Behind a scrubbing robot trails a squeegee that must swing sideways. Its mount is a block that turns on the post asked for here.

- Datum: underside of the base plate, which is 12 mm thick and has a 20 mm hole for the post.
- The block is 60 mm high; its top lies 7 mm below the datum.
- The block holds two flanged plastic bushes of 20.06 mm bore. Their flanges are 30 mm across and stand 1.5 mm out at each end.
- A 28 mm washer and an M8 x 16 screw keep the block on from below. It must turn freely with the screw tight.
- If the squeegee snags, it pulls with 700 N, level, 192 mm below the datum.
- Splash water with detergent. Yearly need: 500.

A snag makes this a cantilever, so the bending just above the upper bush sets the diameter. The bushes ask for 20 mm. At 19.96 mm the post carries 700 N × 186.5 mm with 167 MPa, and 304 stainless bar yields at 190 MPa. It is turned from bar in one piece.

A collar 32 mm across and 5.5 mm thick backs the upper bush's flange and sits against the plate, where it can be welded. The spigot above it centres the post in the plate's hole and ends 2 mm below the top face.

Below the collar the shank is 63.3 mm long. The block with its flanges takes 63 mm, so the washer tightens on the post's end and leaves 0.3 mm of play. The M8 thread is 18 mm deep. A tapered lead at the end guides the bushes on.

The splash water asks for stainless steel. Bare S235 rusts in the bushes, and the 0.05 mm of room all round is too little for the paint that the frame gets. Weld the collar to the mild steel plate with 309L filler. Mask the shank, its thread and the collar's underside when the welded frame is painted, but let the paint cover the weld. The washer and screw should be stainless too, since zinc-plated ones rust sooner against this post.

CAD program (build123d, mm):

```python
"""Swing post of 304 stainless steel, upright as fitted. z is measured up from the floor; the brief's datum, the plate's underside, lies at z = 278."""

import math
from build123d import *

ADD = Mode.ADD
Z = Vector(0, 0, 1)


def tan(angle):
    return math.tan(math.radians(angle))


def sin(angle):
    return math.sin(math.radians(angle))


def path(corners, plane=Plane.XY, close=False):
    """Lines through corners (u, v), rounded where a corner is (u, v, radius)."""
    n, edges, ends = len(corners), [], []
    p = [Vector(*c[:2]) for c in corners]
    for k, corner in enumerate(corners):
        if len(corner) < 3 or not corner[2]:
            ends.append((p[k], None, p[k]))
            continue
        a, b = (p[k - 1] - p[k]).normalized(), (p[(k + 1) % n] - p[k]).normalized()
        half = a.get_angle(b) / 2
        run = corner[2] / tan(half)
        ends.append((p[k] + a * run, p[k] + (a + b).normalized() * corner[2] * (1 / sin(half) - 1), p[k] + b * run))
    for k, (a, middle, b) in enumerate(ends):
        if middle:
            edges.append(Edge.make_three_point_arc(a, middle, b))
        if (close or k < n - 1) and (ends[(k + 1) % n][0] - b).length > 1e-6:
            edges.append(Edge.make_line(b, ends[(k + 1) % n][0]))
    return plane * Wire(edges)


def sketch(corners, plane=Plane.XY):
    return Face(path(corners, plane, close=True))


def turned(corners, mode=ADD, at=(0, 0, 0)):
    """Revolves an outline in radius and z."""
    return revolve(sketch(corners, Plane.XZ).moved(Pos(at)), Axis(at, Z), mode=mode)


PLATE_Z, PLATE_T = 290, 12  # top of the base plate
BUSH_FLANGE = 1.5
BLOCK_Z = (211, 271)
POST_END, POST_THREAD = BLOCK_Z[0] - BUSH_FLANGE - 0.3, 18
SWING_POST = [(4, POST_END), (9.4, POST_END), (9.98, POST_END + 1), (9.98, BLOCK_Z[1] + BUSH_FLANGE), (16, BLOCK_Z[1] + BUSH_FLANGE), (16, PLATE_Z - PLATE_T), (9.9, PLATE_Z - PLATE_T), (9.9, PLATE_Z - 3), (9, PLATE_Z - 2),
              (0, PLATE_Z - 2), (0, POST_END + POST_THREAD), (4, POST_END + POST_THREAD)]
outline = SWING_POST

with BuildPart() as piece:
    turned(outline)

result = piece.part
```
